Please design the ring that closes the magnetic circuit behind the magnets of an outrunner motor for a drone's rotor. Its lower edge is z = 0.

Forty-two magnet poles are bonded inside it between z = 5.5 and 26.5, on an outside diameter of 118.94 mm; reckon with 0.9 T at their backs. The ring hangs from an aluminium bell. The bell's spigot is 119.08 mm in diameter, reaches from z = 32 up to 37.5 and ends there in a flat shoulder of 142 mm diameter, which the ring must not overhang. The fixed base below has a 117 mm step that enters the ring by 1 mm.

The ring turns at up to 2,900 rpm and passes 20 N m to the bell, also on frosty mornings 40 K below the temperature of assembly. It is exposed to spray. We need 1,200 a year.

The ring has to carry flux, so it must be steel. S355 is ordinary, magnetises well and comes as tube. I turn and bore it in one chucking, so the bore and the outside run true to each other.

The wall follows from the magnets. One pole covers π x 119/42 = 8.9 mm, and half its flux goes each way round: 4.45 mm x 0.9 T over a 3.5 mm wall gives about 1.1 T, well below saturation. That makes the ring 119 mm inside, 126 mm outside and 37.5 mm long, up to the bell's shoulder.

On the spigot the bore is 0.08 mm tight. But aluminium shrinks more than steel: 40 K of cold takes away 11 x 10⁻⁶ x 119 x 40 = 0.05 mm of that. So three 2 mm radial holes at z = 34.8 take spring pins, which carry the torque at 20/(3 x 0.0595) = 112 N each. They are reamed with ring and bell already pressed together, so they line up. Paint keeps rust off the outside. It must stay out of the bore, where it would spoil the press fit and the magnets' bond, but paint alone would leave bare steel to the spray at z = 0 to 5.5 and 26.5 to 32 and between the magnets. So that steel gets a thin coat of epoxy, brushed on once the ring is on its bell and the magnets are in: the spigot then covers the press seat and keeps it clean. At about 0.1 mm, the coat leaves 0.9 mm of the 1 mm between the bore and the base's step.

The part in CadQuery (millimetres):

```python
"""Flux ring. Its outside is painted; epoxy covers what magnets and spigot leave bare in the bore."""

import cadquery as cq

MOTOR_D = 126
RIM_UNDER = 89.5
RING_BORE = 119
RING_UNDER = 52
RING_PIN_D = 2
RING_PIN_Z = 86.8
RING_PINS = (0, 120, 240)


def sleeve(bore, d, length, edge=0):
    part = cq.Workplane("XY").circle(d / 2).circle(bore / 2).extrude(length)
    if edge:
        part = part.edges("%CIRCLE").chamfer(edge)
    return part


def ring_pin_holes(part, z):
    pin = cq.Workplane("YZ", origin=(0, 0, z)).circle(RING_PIN_D / 2).extrude(MOTOR_D)
    for angle in RING_PINS:
        part = part.cut(pin.rotate((0, 0, 0), (0, 0, 1), angle))
    return part


part = sleeve(RING_BORE, MOTOR_D, RIM_UNDER - RING_UNDER, 0.4)
result = ring_pin_holes(part, RING_PIN_Z - RING_UNDER)
```
